- Two M10 screws push a pair of pillow bearings sideways to set a gear mesh, and then hold it. This part carries the screws.
- It stands on a steel plate, 10 mm thick. Datum: the countershaft's axis, 42.9 mm above that plate.
- The bearings' feet end 82.5 mm from the axis. The plate ends at 110 mm.
- The bearings are 118.4 mm apart along the shaft, and each needs a screw on its own centreline, 10 mm above the plate.
- The screws are 35 mm long. Each needs a lock nut on the outer side.
- Push on each screw in normal work: up to 3.2 kN, away from the gear.
- Grease and dust; set at assembly and again as the gears wear.
- 1,200 needed yearly.

The screws need a stiff abutment with enough thread, in a strip only 27.5 mm wide. A single bar for both is simpler to place than two blocks, and it keeps the screws at their 118.4 mm spacing.

I use 20 x 16 mm S355 flat bar, 150 mm long, sawn and drilled. It stands 20 mm high, so the M10 threads at mid-height are 10 mm above the plate with 5 mm of metal above and below. The 16 mm thickness gives 1.6 diameters of thread.

The bar stands 90 to 106 mm from the shaft's axis. That leaves 7.5 mm behind the bearing feet and 4 mm of plate outside. The lock nuts are 18.5 mm across corners and reach down to 0.8 mm above the plate, so no weld may run beneath them. A weld outside alone would not hold either, as the push bends it open at the root. The bar therefore gets a 3 mm fillet weld on each side, 90 mm long and midway between the screws. This clears the nuts by 5 mm and leaves 4.5 mm of travel behind the feet. At 10 mm height, 3.2 kN tips the bar with only 32 Nm at each screw. Across the bar's 16 mm, both together pull on the inner weld with 4 kN, about 21 MPa in its throat. The threads are masked before powder coating.

The model, in CadQuery:

```python
"""Jack bar, drawn on end: z runs along the countershaft and x points up from the plate.

The origin is the middle of one end face, 98 mm to the side of the shaft's axis and 32.9 mm below it.
"""

import cadquery as cq

PINION_L = 74
INSERT_COLLAR = 22.2
PILLOW_SPAN = PINION_L + 2 * INSERT_COLLAR
JACK_BAR = (20, 16, 150)
JACK_HOLES = [(JACK_BAR[2] + s * PILLOW_SPAN) / 2 for s in (1, -1)]

result = (
    cq.Workplane("XY")
    .box(*JACK_BAR, centered=(True, True, False))
    .copyWorkplane(cq.Workplane("XZ"))
    .pushPoints([(0, z) for z in JACK_HOLES])
    .circle(10 / 2)  # M10
    .cutThruAll()
)
```
